Make the top and back of a sweeper's suction mouth, which rolls just above the road. Heights are from the road, y runs rearward from the axis of the suction pipe.

The pipe, 114.3 mm outside, stands on the centre line and reaches down to 101 mm. Side plates stand 404 mm apart and run back to y = 94. The front is closed by a hinged flap; open, its top corner comes back to y = −92 at a height of 108. A misting nozzle with a G1/4 thread sits 100 mm to the right of the pipe. A rubber skirt 4 mm thick seals the back down to the road, held by three M4 screws at 36 mm height, in the middle and 170 mm either side. A small actuator's lug stands on top, behind the pipe.

Suction is 3 kPa. Wet grit blasts the inside. 60 a year.

Top and back meet in a single straight bend, so one sheet makes both and leaves no seam for grit to open. It is stainless 304, cut by laser and folded, then welded between the side plates. Paint would not last inside.

Suction is no burden: 3 kPa on 0.07 m² is about 210 N. I choose 4 mm for wear and for the threads. It gives the M4 screws nearly six turns and the nozzle three, so neither needs a nut inside, where litter would catch.

The top lies from 101 to 105 mm up and starts at y = −86, 6 mm behind the opened flap's corner. The back wall ends 20 mm above the road; the rubber closes the rest and gives way to stones.

The pipe's hole is 114.5 mm, which leaves a close gap for the weld. All holes are cut in the flat blank, so the bend must be placed well for the skirt's threads to come out at 36 mm.

CAD program (OpenSCAD, mm):

```openscad
// Inlet roof. x: to the left, y: to the rear, z: up from the road. The pipe's axis stands at y = 358, so y is 358 more here than in the brief.

$fn = 192;
eps = 0.01;

KEEL_X = 142;
KEEL_T = 8;
PIN_SHOULDER = 40;
PAD_T = 12;
OUTER_LINK_X = KEEL_X + KEEL_T + PAD_T;
INLET_TOP = 105;
INLET_T = 4;
INLET_X = OUTER_LINK_X + PIN_SHOULDER;
INLET_ROOF = [[272, INLET_TOP - 2], [444, INLET_TOP - 2, 6], [444, 20]];
INLET_SKIRT_SCREWS = [for (x = [-170, 0, 170]) [x, 36]];
INLET_NOZZLE = [-100, 358];
SPIGOT_Y = 358;
SPIGOT_D = 114.3;
NOZZLE_THREAD_D = 13.157;

INLET_BACK = INLET_ROOF[2][0] + INLET_T / 2;

function arc(centre, r, from, to, steps = $fn / 4) =
    [for (i = [0:steps])
        let (a = from + (to - from) * i / steps)
        centre + r * [cos(a), sin(a)]];

// A piece that is drawn in side view; its thickness runs to the left.
module side_view() {
    rotate([90, 0, 90]) children();
}

// Sheet that runs level, then bends square down, along a middle line
// (start, corner with inside radius, end), width along z about 0.
module strip(profile, thickness, width) {
    start = profile[0];
    corner = profile[1];
    end = profile[2];
    h = thickness / 2;
    r = corner[2];
    centre = [corner[0] - r - h, corner[1] - r - h];

    linear_extrude(width, center = true)
        polygon(concat(
            [start + [0, h]],
            arc(centre, r + thickness, 90, 0),
            [end + [h, 0], end - [h, 0]],
            arc(centre, r, 0, 90),
            [start - [0, h]]
        ));
}

// Hole that goes down the z of its place.
module drill(diameter, depth) {
    translate([0, 0, -depth - eps])
        cylinder(d = diameter, h = depth + 2 * eps);
}

difference() {
    side_view() strip(INLET_ROOF, INLET_T, 2 * INLET_X);

    translate([0, SPIGOT_Y, INLET_TOP])
        drill(SPIGOT_D + 0.2, INLET_T);

    translate([INLET_NOZZLE[0], INLET_NOZZLE[1], INLET_TOP])
        drill(NOZZLE_THREAD_D, INLET_T);

    for (p = INLET_SKIRT_SCREWS)
        translate([p[0], INLET_BACK, p[1]])
            rotate([-90, 0, 0])
                drill(4, INLET_T);
}
```
